- Purpose: join the end of a landing strut to a flat plate or panel on a lunar lander.
- Datum: the centre of the post's base, with z along its axis.
- Base: one M6 screw comes up on the axis and reaches about 9 to 10 mm into the post.
- Strut end: a flat tang 10 mm thick and 28 mm wide, with a 9 mm hole. It reaches 13 mm past the hole's centre.
- The hole's axis lies at z = 45, square to the post. The tang's near face lies on the post's axis. An M8 × 20 screw goes in through the tang.
- Struts leave at any angle from along the post to 36° past square, leaning back towards the base. Four posts, on the nose ring, have struts at 33° to 36° past square.
- Worst load: 2.5 kN push along a strut at 45°.
- Number: 24 a year. Vacuum, dust, one landing.

The strut pushes 1.77 kN sideways at a height of 45 mm, so the post is a short cantilever on a single screw. A 36 mm flange gives that screw an 18 mm arm. With the push helping, the joint needs about 2.7 kN of clamping to stay closed, which an M6 can give. On the four nose posts the strut comes from below, so its push lifts the post. The full 2.5 kN there would need 2.02 kN × 45 / 18 + 1.48 kN = 6.5 kN. An M6 of class 8.8, tightened to 10 N m, gives about 9 kN. If it slips, the screw takes the side load in shear.

The body is 28 mm round, as wide as the tang. Half of it is milled away from z = 17 upward, so the tang lies on a flat through the axis. The tang's corners swing 19 mm round the eye and stay about 9 mm above that step. But at 36° past square the tang's side would clear a plain outer edge of the step by only 0.3 mm, and the play in its hole is 0.5 mm, so the two could touch. The step therefore has a 1 mm chamfer at both ends, right up to the flat, which leaves 0.9 mm. The cutter that mills the flat makes the chamfers too.

At the step, the half-round section sees 1.77 kN × 28 mm = 50 N m. With the offset of the load added, the stress stays below about 90 MPa. Aluminium 7075-T6 yields near 500 MPa, and it also holds threads well.

The M8 thread runs through the 14 mm half, and the screw fills 10 mm of it. The M6 hole is 14 mm deep. The post is turned first, then milled, then tapped in a jig.

CAD program (CadQuery, mm):

```python
"""Strut post."""

import cadquery as cq

POST_D, POST_BASE, POST_EYE, POST_H, POST_FLANGE_D, POST_FLANGE_T, POST_TAP, POST_CHAMFER = 28, 17, 45, 58, 36, 5, 14, 1

POST_OUTSIDE = [(POST_FLANGE_D / 2, 0), (POST_FLANGE_D / 2, POST_FLANGE_T), (POST_D / 2, POST_FLANGE_T + (POST_FLANGE_D - POST_D) / 2), (POST_D / 2, POST_H)]

post = (
    cq.Workplane("XZ")
    .polyline([(0, 0), *POST_OUTSIDE, (0, POST_H)])
    .close()
    .revolve(360, (0, 0, 0), (0, 1, 0))
)
post = post.cut(
    cq.Workplane("XY", origin=(0, POST_D / 2, POST_BASE))
    .box(2 * POST_D, POST_D, POST_H, centered=(True, True, False))
)
for side in (-1, 1):  # chamfers both ends of the step, where the tang's side passes close
    post = post.cut(
        cq.Workplane("XZ")
        .polyline([(side * (POST_D / 2 + x * POST_CHAMFER), POST_BASE + z * POST_CHAMFER) for x, z in ((-2, 1), (1, -2), (1, 1))])
        .close()
        .extrude(-POST_D)
    )
post = post.cut(cq.Workplane("XZ", origin=(0, 0, POST_EYE)).circle(8 / 2).extrude(POST_D, both=True))
post = post.cut(cq.Workplane("XY").circle(6 / 2).extrude(POST_TAP))

result = post
```
